- Locks a plug-in module in its cage. A spring holds the lock out, and a cam on the handle withdraws it.
- Datum, mm: x back from the cage's stop, z up from the shell's underside, y from centre.
- Lock post, fixed by the cage: 2.65 wide, 2.6 long, 0.65 below the underside, face x 2.5–2.7. It must slip past the cage's tab on the way in.
- Load: 90 N rearward on that face, at z -0.33; it must not push the post in.
- Shell: channel 7.4 wide, z -0.8 to 0.7, closed at x -3.1 with an R0.3 lower corner; slot 4.7 wide through that end; roof z 1.8, and 1.92 behind x -1.6.
- Cam: 7.2 wide, R0.45 about x -7.1, z 0.5; at full swing it reaches z -0.6 at x -8.2.
- Spring: 1.4 outside, 0.2 wire, x 6.1, seat z 0.75, up to 1.6 N downward.
- A sheet 0.05 thick closes the underside, with a window for the post.
- Yearly need: 500,000.

The cam pushes down at the front and the post must go up at the rear, so this is a rocker. Its pivot is a pair of round heels, R0.3, on wings 7.2 wide that bear in the channel's closed corner at z -0.5. That is below the load, so a pull turns the post outward.

The post's face is 6.05 behind the pivot; 7.2° of rock lifts it 0.76, just inside the underside. Its square front locks, and its rear is ramped and narrowed to pass the tab.

I cast it in zinc, nickel plated, parted through the heels. The beam is 4.4 wide and tapers rearward. At the post's face it is 0.98 thick, and 90 N gives 117 MPa in bending plus 21 in tension, against a yield near 220. The beam's front is an arc about the pivot, 0.15 clear of the cam, so nothing binds and the float stays within the post's allowance. A pip centres the spring.

The part in FreeCAD (millimetres):

```python
"""Latch. A rocker: the bail's cam presses its tip down, which lifts the post."""

import FreeCAD as App
import Part
from FreeCAD import Vector
from math import dist, sqrt

GAP = 0.05
PLAY = 0.1
RUN = 0.15
BLOCK_X = -4.9
PIVOT_X = -7.1
PIVOT_Z = 0.5
CAM_R = 0.45
SILL_X = PIVOT_X + CAM_R + PLAY
POST_X = 2.5 + RUN
POST_L = 2.6
POST_W = 2.65
POST_H = 0.65
ROCK_X, ROCK_Z, HEEL_R, WING_TOP = -3.4, -0.5, 0.3, 0.6  # the pivot lies below the cage's tab, so a pull holds the post out
TIP_W, TIP_Z, TIP_FRONT, TIP_R = 7.2, -0.6, -8.2, 0.25
BEAM_W = 4.4
BEAM_Z = 0.1
BEAM_TOP = 1.5
TAIL_TOP = 0.75
CAVITY_X = -2.3
POCKET_X = -1.6
SPRING_X = 6.1
SPRING_D = 1.4
SPRING_WIRE = 0.2

seat, end = PIVOT_Z - CAM_R, POST_X + POST_L
reach = dist((PIVOT_X, PIVOT_Z), (ROCK_X, ROCK_Z)) - CAM_R - RUN


def profile(points, mid, width):
    """Extrude an XZ outline, closed by an arc through mid, to a width centred on Y."""
    pts = [Vector(x, -width / 2, z) for x, z in points]
    arc = Part.Arc(pts[-1], Vector(mid[0], -width / 2, mid[1]), pts[0]).toShape()
    wire = Part.Wire(Part.makePolygon(pts).Edges + [arc])
    return Part.Face(wire).extrude(Vector(0, width, 0))


# Tip and wings; their round heels are the pivot, and take the pull
wing = profile(
    [
        (ROCK_X + HEEL_R, ROCK_Z), (ROCK_X + PLAY, WING_TOP), (ROCK_X - PLAY, WING_TOP), (SILL_X, seat), (TIP_FRONT, seat),
        (TIP_FRONT, TIP_Z), (SILL_X, TIP_Z), (BLOCK_X, TIP_Z + GAP), (ROCK_X, ROCK_Z - HEEL_R),
    ],
    (ROCK_X + HEEL_R * sqrt(0.5), ROCK_Z - HEEL_R * sqrt(0.5)),
    TIP_W,
)
tip_edges = [e for e in wing.Edges if e.BoundBox.XMax < TIP_FRONT + 0.01 and e.BoundBox.YLength > TIP_W / 2]
wing = wing.makeFillet(TIP_R, tip_edges)

# Beam; its front is an arc about the pivot, which runs clear of the cam and ends the latch's float
foot, front, brow = [(ROCK_X - sqrt(reach ** 2 - (z - ROCK_Z) ** 2), z) for z in (seat, PIVOT_Z, PIVOT_Z + 0.5)]
beam = profile(
    [
        brow, (ROCK_X, BEAM_TOP), (POCKET_X + 1, BEAM_TOP), (end, TAIL_TOP), (end, BEAM_Z),
        (CAVITY_X, BEAM_Z), (ROCK_X + HEEL_R, ROCK_Z), foot,
    ],
    front,
    BEAM_W,
)
tail_r = SPRING_D / 2
tail_sides = Part.makePolygon([
    Vector(SPRING_X, tail_r, BEAM_Z), Vector(end, tail_r, BEAM_Z),
    Vector(end, -tail_r, BEAM_Z), Vector(SPRING_X, -tail_r, BEAM_Z),
])
tail_round = Part.Arc(
    Vector(SPRING_X, -tail_r, BEAM_Z), Vector(SPRING_X + tail_r, 0, BEAM_Z), Vector(SPRING_X, tail_r, BEAM_Z)
).toShape()
tail = Part.Face(Part.Wire(tail_sides.Edges + [tail_round])).extrude(Vector(0, 0, TAIL_TOP - BEAM_Z))

# Post with its ramp, and a pip for the spring
post_points = [
    (POST_X, -POST_W / 2), (POST_X + 0.8, -POST_W / 2), (end, -0.4),
    (end, 0.4), (POST_X + 0.8, POST_W / 2), (POST_X, POST_W / 2), (POST_X, -POST_W / 2),
]
post = Part.Face(Part.makePolygon([Vector(x, y, -POST_H) for x, y in post_points])).extrude(Vector(0, 0, POST_H + BEAM_Z))
ramp_points = [(POST_X + 1, -POST_H), (end, -POST_H), (end, 0), (POST_X + 1, -POST_H)]
ramp = Part.Face(Part.makePolygon([Vector(x, -POST_W, z) for x, z in ramp_points])).extrude(Vector(0, 2 * POST_W, 0))
pip_r = SPRING_D / 2 - SPRING_WIRE - 2 * PLAY
pip = Part.makeCone(pip_r, pip_r - 0.3 * (2 - sqrt(3)), 0.3, Vector(SPRING_X, 0, TAIL_TOP))  # 15 degree taper

result = wing.fuse(beam).fuse(tail).fuse(post.cut(ramp)).fuse(pip).removeSplitter()
Part.show(result)
```
